A disc drive of about 100 g, disc included, floats on three identical mounts inside a portable player. Design the mount.

- It stands on crossed ribs (z = 0) round a plastic post that tapers from 4.06 to 3.97 mm.
- A screwed-down washer, 7 mm across, closes the top at z = 5.2.
- It holds the drive's plate, 1.5 mm thick with a 6 mm hole, whose lower face lies about 2 mm above the ribs. Above the plate there is a cup 8.9 mm across.
- Static load about 0.33 N each, plus knocks from any side while a disc plays.
- The drive must never touch the post or the washer directly.
- 300,000 a year.

The mount has to keep plate and post apart in every direction, so it is a grommet: a 6 mm neck in the plate's hole between two 8 mm flanges, each 2 mm thick. A 4 mm bore fits the post and leaves 1 mm of rubber in the neck for sideways knocks.

I use natural rubber, which is soft and springs back well, and mould it in a press. The only undercut is the 1 mm step from neck to flange; the piece strips off the tool over it. The same softness lets a flange fold through the 6 mm hole at assembly.

Its free height is 5.5 mm in a space of 5.2, so the washer squeezes it by 0.3 mm. That takes up play without making the 4 mm of flange rubber stiff. The outer rims are bevelled by 0.6 mm, which eases the flange into the hole.

The model, in CadQuery:

```python
"""Damper. Here z = 0 is the lower face of the drive's plate; the ribs lie at z = -2."""

import cadquery as cq

CHASSIS_T = 1.5
DAMPER = (8, 6, 4, 2)


def turned(points):
    """Revolves a profile of (radius, z) about z."""
    return cq.Workplane("XZ").polyline(points).close().revolve(360, (0, 0, 0), (0, 1, 0))


flange, neck, bore, h = DAMPER
damper = turned([(bore / 2, -h), (flange / 2 - 0.6, -h), (flange / 2, 0.6 - h), (flange / 2, 0), (neck / 2, 0), (neck / 2, CHASSIS_T), (flange / 2, CHASSIS_T),
                 (flange / 2, CHASSIS_T + h - 0.6), (flange / 2 - 0.6, CHASSIS_T + h), (bore / 2, CHASSIS_T + h)])

result = damper
```
